Design the guide for a plug-in drone battery that slides in from the tail. Its case is 22.2 wide and fills y −19.6 to 38.2, z 14.9 to 27.2 (mm; x from the centre plane, tail toward +y, belly toward +z).

- Below: a circuit board with its face at z 13.2, and screw points for 1.4 mm screws at (±7.9, −22.6). Two more board screws have their heads at (±7.9, 16.5), up to z 14.4. Shell ledges at y 32.5, z 14.5. Shell rails at z 14.8 carry the case from y 19.6 back.
- Connector on that board: blades within x ±3.3, z 17.2 to 20.4, reaching back to y −18.0. The guide is lowered over them. The battery's socket is 8.6 wide, z 16.3 to 21.3.
- Above: the belly plate at z 32.5. A video board, 20 wide, y −23 to 10.5, with 1.6 holes at (−8, −12.5) and (−4, 8.4). Its antenna's solder joint stands out below it at (8.1, 9.0).
- The battery's latch, 16 wide, moves above the case behind y 19.5.
- Two 0.65 leads run forward along each side and must never meet battery or latch.
- Side walls: x ±12.75 at z 13, ±13.0 at z 29. Tail wall: y 36.8.

The guide stops the battery at the front. 200,000 a year.

The battery must meet its blades squarely, yet enter easily. A tunnel that tapers does both: 0.12 mm clear a side at the front and about 0.6 mm at the tail. The taper is also the draft for the mould's slide, which forms the tunnel from the tail. ABS walls of about 1 mm fit between case and shell.

The front wall stops the case. A notch 9.2 mm wide, open at the bottom, lets the tray down over the blades and the battery's socket through.

Two feet take the screws at the front. At the tail the side walls rest on the ledges. The floor ends at y 14.

The leads lie on the roof, outside two fences 1.1 mm thick that border the latch's slot. The fences reach z 32.4, 0.1 mm under the belly plate, so the closed shell also keeps the tail end down. Two 1.4 mm pegs locate the video board.

CAD program (FreeCAD, mm):

```python
"""Battery tray. A sleeve that guides the battery from the tail to its blades, and keeps every lead out of its way: those of the rear motors lie on its roof, behind two fences."""

import math
import FreeCAD as App
import Part
from FreeCAD import Vector

SIDES = (1, -1)  # right, left
WALL, SMALL_WALL = 1.1, 1.2  # of the shells, and of the small mouldings
PLAY = 0.1
CLEAR_D = 1.6
BELLY = 33.6
BELLY_SEAM = 32.5
TAIL = 38.0
GRILLE_PITCH = 1.8
GRILLE_COLUMNS = 10
CELL, CELL_TAPE_T = (19, 50, 9), 0.2
CELL_PLAY, CELL_SWELL = 0.5, 0.9  # a side; and a tenth of its thickness
CASE_HALF, CASE_Y, LID_Z = CELL[0] / 2 + CELL_PLAY + WALL, (-19.6, 38.2), 26.1
CASE_Z = (LID_Z - CELL_SWELL - CELL[2] - CELL_TAPE_T - WALL, LID_Z + WALL)
LATCH_Y = (19.5, 39.2)
WING_HALF = 8.0
CATCH_Y = TAIL - SMALL_WALL
GUARD_BOARD_Y = CASE_Y[0] + WALL + 1.7
TRAY_HALF, TRAY_Y, TRAY_TOP, TRAY_FOOT_X = (12.45, 12.85), (CASE_Y[0] - WALL, CATCH_Y - PLAY), 28.8, (6.0, 9.9)
TRAY_FLOOR_END, TRAY_SKIRT, TRAY_PLAY, TRAY_DRAFT, TRAY_TAPER, TRAY_CORNER = 14.0, CASE_Z[0] - 0.4, 0.12, 0.52, 0.15, (0.6, 0.85)
LATCH_SLOT_HALF, FENCE_T = WING_HALF + 0.2, 1.05
SOCKET_SIZE = (8.6, 5.0, 5.0)
CONTACT_Z = 18.8
CONTACT_BLADE = (0.6, 4.0, 3.2)
CONTACT_FACE = GUARD_BOARD_Y - SOCKET_SIZE[1] - 0.2
BOARD_T = 0.8
FLIGHT_Z = 12.4
FLIGHT_BACK = FLIGHT_Z + BOARD_T
FLIGHT_SCREW_X, FLIGHT_SCREW_Y = 7.9, (-22.6, 16.5)
PEG_D = 1.6
TAPE_T = 0.5
VIDEO_Z = TRAY_TOP + TAPE_T
VIDEO_PADS = {"video +": (8.7, -18.4), "video data": (8.7, -20.1), "video -": (8.7, -21.8), "antenna": (GRILLE_PITCH * (GRILLE_COLUMNS - 1) / 2, 9.0)}
VIDEO_PEGS = [(-8.0, -12.5), (-4.0, 8.4)]


def polygon(points, z):
    return Part.makePolygon([Vector(x, y, z) for x, y in points + points[:1]])


def whole(half):
    """A symmetric outline from its right half, front to rear."""
    return [*half, *[(-x, y) for x, y in reversed(half) if x]]


def oblong(xs, ys):
    (x0, x1), (y0, y1) = sorted(xs), sorted(ys)
    return [(x0, y0), (x1, y0), (x1, y1), (x0, y1)]


def about(centre, size):
    return (centre - size / 2, centre + size / 2)


def lean(height, draft):
    return abs(height) * math.tan(math.radians(draft))


def layers(levels):
    """A ruled loft through outlines, given by height."""
    return Part.makeLoft([polygon(points, z) for z, points in levels.items()], True, True)


def block(xs, ys, zs, draft=0):
    """A block from zs[0] to zs[1]; it narrows on the way by the draft."""
    (x0, x1), (y0, y1), (z0, z1) = sorted(xs), sorted(ys), zs
    if draft:
        by = lean(z1 - z0, draft)
        return layers({z0: oblong(xs, ys), z1: oblong((x0 + by, x1 - by), (y0 + by, y1 - by))})
    return Part.makeBox(x1 - x0, y1 - y0, z1 - z0, Vector(x0, y0, z0))


def post(at, d, z0, z1):
    """A round boss or hole of d on z0."""
    return Part.makeCylinder(d / 2, z1 - z0, Vector(*at, z0))


def battery_tunnel():
    # drawn in x and z; heights count toward the nose
    tunnel = block(about(0, 2 * (CASE_HALF + TRAY_PLAY)), (CASE_Z[0] - PLAY, CASE_Z[1] + PLAY), (-CASE_Y[0], -TRAY_Y[1] - 9), -TRAY_DRAFT)
    return tunnel.rotated(Vector(0, 0, 0), Vector(1, 0, 0), 90)


def contact_notch():
    """Lets the tray down over the blades, and the battery's socket through its front wall."""
    return block(about(0, SOCKET_SIZE[0] + 0.6), (TRAY_Y[0] - 1, CONTACT_FACE + CONTACT_BLADE[1] + 0.5), (FLIGHT_BACK - 0.1, CONTACT_Z + SOCKET_SIZE[2] / 2 + 0.3), 0.55)


def latch_slot():
    return block(about(0, 2 * LATCH_SLOT_HALF), (LATCH_Y[0] - 0.5, TRAY_Y[1] + 1), (CASE_Z[1], BELLY), -0.55)


def plan(side, end, corner):
    return whole([(TRAY_HALF[0] - side - corner, front + end), (TRAY_HALF[0] - side, front + end + corner), (TRAY_HALF[1] - side, rear - end)])


front, rear = TRAY_Y
tray = layers({FLIGHT_BACK: plan(TRAY_TAPER, 0, TRAY_CORNER[0]), TRAY_TOP: plan(0, TRAY_TAPER, TRAY_CORNER[1])})
tray = tray.cut(block(about(0, 30), (TRAY_FLOOR_END, rear + 1), (FLIGHT_BACK, TRAY_SKIRT)))
for side in SIDES:
    foot = block((side * TRAY_FOOT_X[0], side * TRAY_FOOT_X[1]), (FLIGHT_SCREW_Y[0] - 2, front + 0.5), (FLIGHT_BACK, FLIGHT_BACK + SMALL_WALL))
    foot = foot.cut(post((side * FLIGHT_SCREW_X, FLIGHT_SCREW_Y[0]), CLEAR_D, FLIGHT_BACK, FLIGHT_BACK + SMALL_WALL))
    fence = block((side * LATCH_SLOT_HALF, side * (LATCH_SLOT_HALF + FENCE_T + 0.05)), (LATCH_Y[0] - 4, rear - TRAY_TAPER), (TRAY_TOP, BELLY_SEAM - PLAY), 0.55)
    tray = tray.fuse(foot).fuse(fence)
for at in VIDEO_PEGS:
    top = VIDEO_Z + BOARD_T + 0.5
    peg = post(at, PEG_D - 2 * PLAY, TRAY_TOP, top - 0.3)
    tip = Part.makeCone(PEG_D / 2 - PLAY, PEG_D / 2 - PLAY - 0.3, 0.3, Vector(*at, top - 0.3))
    tray = tray.fuse(peg.fuse(tip))
tray = tray.removeSplitter()
tray = tray.cut(battery_tunnel())
tray = tray.cut(contact_notch())
tray = tray.cut(latch_slot())
tray = tray.cut(post(VIDEO_PADS["antenna"], 2.4, CASE_Z[1], TRAY_TOP))  # clears the antenna's joint

result = tray
Part.show(result)
```
